Each press of a dispenser's thumb lever pushes a rack down by whole teeth. The part to design is the link that pushes. In mm from the axis of its hinge pin.
- Hinge: a 2 mm pin between two lever legs, 10.7 apart.
- In mesh, its working corner lies 5.8 behind and 17.2 below the pin.
- Teeth: pitch 1, depth 0.5, width 3.2. The pushed face is square to the rack. The gap above it is 0.15 high at the root and 0.9 at the crests.
- Push on the rack: 56 N.
- On the return it skips over the teeth and climbs on to a thin steel strip, 0.3 thick, which lies 0.15 in front of the tooth crests.
- A small coil spring on the pin takes 2.6 of the width next to one leg. Its hooked end presses the link's front, 7 below the pin, towards the rack.
- 500,000 strokes without a rounded corner.
- Quantity: 20,000 a year.

The underside rises 3.6° from the working corner, so the 56 N bear on an edge 3.2 mm long, not on the whole tooth face. That edge yields until it has bedded in. At a yield strength of about 1500 MPa this takes a flat 56 / (3.2 × 1500) = 0.012 mm wide, and in soft steel several times as much, so I want hardened steel. Stainless 420, metal injection moulded and hardened to about 52 HRC, gives the profile without milling.

The body is 5 mm wide and covers the teeth with room to spare. At the tip a 0.1 mm land is followed by a 45° relief, which clears the sloping roof of the tooth gap.

Below the eye, the narrowest section, 2.7 × 5 mm, lies 8.2 mm under the pin. The force along the pawl, 59 N, passes it 1.9 mm off centre: 59 × 1.9 / 6.1 + 59 / 13.5 = 23 MPa.

The eye has a 2.12 mm bore. A boss on one side, 2.7 mm long, reaches almost to the leg and keeps the pawl in front of the teeth. The spring sits on the other side, where the face stays flat, good for sintering.

The part in CadQuery (millimetres):

```python
"""Pawl."""

import cadquery as cq

LEG_GAP = 11
PAWL_PIN_D = 2
PAWL_TIP, PAWL_W, PAWL_EYE = (-5.8, -17.2), 5, 2.1  # from its pin, in mesh

x, z = PAWL_TIP
outline = [(x + u, z + v) for u, v in ((3.7, 9), (1.1, 5.5), (1.1, 1.2), (0, 0.1), (0, 0), (4.8, 0.3))]
outline += [(PAWL_EYE - 0.02, -0.3), (0.02 - PAWL_EYE, 0.3)]

eye = cq.Workplane("XZ").circle(PAWL_EYE).extrude(PAWL_W / 2, both=True)
arm = cq.Workplane("XZ").polyline(outline).close().extrude(PAWL_W / 2, both=True)
boss = (
    cq.Workplane("XZ")
    .workplane(offset=PAWL_W / 2)
    .circle(PAWL_EYE - 0.2)
    .extrude((LEG_GAP - PAWL_W) / 2 - 0.3)
)
bore = cq.Workplane("XZ").circle(PAWL_PIN_D / 2 + 0.06).extrude(LEG_GAP / 2, both=True)

result = eye.union(arm).union(boss).cut(bore)
```
